Two 15 mm steel shafts meet end to end inside a robot's forearm, and this part joins them into one, without play, for 15 N m in both directions at 2500 rpm. From the meeting point each shaft has a 2 mm nose, 16 mm of involute spline (16 teeth, module 0.8, pressure angle 20 degrees, 14.4 mm over the tips), a 12 mm neck of 10.7 mm, and then its full diameter. The joint is enclosed by a tube of 20 mm bore that turns at another speed; 1000 couplings are needed a year.

A spline alone would rattle when the torque reverses, so the coupling also grips the plain shafts. It is a sleeve 88 mm long. The middle 36 mm is splined, and at each end a bore of 14.97 mm presses onto the last 14 mm of full shaft.

With 0.03 mm of interference the pressure is about 63 MPa. Lead-ins of 0.5 mm on sleeve and shaft leave 13 mm of contact. At a friction of 0.1 each end holds roughly 29 N m, nearly twice the load, and also keeps the shafts in line. The spline is there if the grip ever slips.

The outside is 18 mm, which leaves 1 mm all round in the tube. That makes a wall of only 1.5 mm, and the press fit stretches it to about 350 MPa, so I choose 42CrMo4. The torque itself adds 25 MPa. It is turned, then broached straight through; the end bores are wider than the spline's teeth, so the broach passes freely.

The part in CadQuery (millimetres):

```python
"""Twist coupling."""

import math
import cadquery as cq

TIGHT = 0.03  # interference of the press fit, on the diameter
EDGE = 0.5  # lead-in on turned edges, and the break on cut edges that a hand meets
BACKLASH = 0.05  # off the thickness of each tooth on the shafts; the sleeve's gaps are SPLINE_PLAY wider than those teeth


def polar(radius, angle):
    return radius * math.cos(math.radians(angle)), radius * math.sin(math.radians(angle))


def half_tooth(module, count, r, thinner):
    """Half the angle that a tooth fills at radius r."""
    pressure, base = math.radians(20), module * count / 2 * math.cos(math.radians(20))
    roll = math.acos(min(base / r, 1))
    return (math.pi / 2 - thinner / module) / count + math.tan(pressure) - pressure - math.tan(roll) + roll


SPLINE_MODULE, SPLINE_PLAY, SPLINE_RUN_OUT, SPLINE_NOSE = 0.8, 0.03, 12, 2


def spline_bore(count, minor):
    """The outline of the hub's broach."""
    foot, top = minor / 2 - 0.1, SPLINE_MODULE * (count + 2) / 2 + 0.15
    radii = [foot + (top - foot) * k / 3 for k in range(4)]
    flank = [(r, math.degrees(half_tooth(SPLINE_MODULE, count, r, BACKLASH - SPLINE_PLAY))) for r in radii]
    return [polar(r, 360 * k / count + side * half) for k in range(count) for side in (-1, 1) for r, half in flank[::-side]]


TWIST_COUNT, TWIST_LONG, TWIST_MINOR = 16, 16, 12
TWIST_D = 15
COUPLING_D = 18
COUPLING_SPLINE = TWIST_LONG + SPLINE_NOSE
COUPLING_HALF = SPLINE_RUN_OUT + COUPLING_SPLINE + 14

broach = (
    cq.Workplane("XY")
    .workplane(offset=-COUPLING_SPLINE)
    .polyline(spline_bore(TWIST_COUNT, TWIST_MINOR))
    .close()
    .extrude(2 * COUPLING_SPLINE)
)

coupling = (
    cq.Workplane("XY")
    .workplane(offset=-COUPLING_HALF)
    .circle(COUPLING_D / 2)
    .circle(TWIST_MINOR / 2)
    .extrude(2 * COUPLING_HALF)
    .faces(">Z")
    .workplane(origin=(0, 0, 0))
    .hole(TWIST_D - TIGHT, COUPLING_HALF - COUPLING_SPLINE)
    .faces("<Z")
    .workplane(origin=(0, 0, 0))
    .hole(TWIST_D - TIGHT, COUPLING_HALF - COUPLING_SPLINE)
    .faces("<Z or >Z")
    .edges()
    .chamfer(EDGE)
    .cut(broach)
)

result = coupling
```
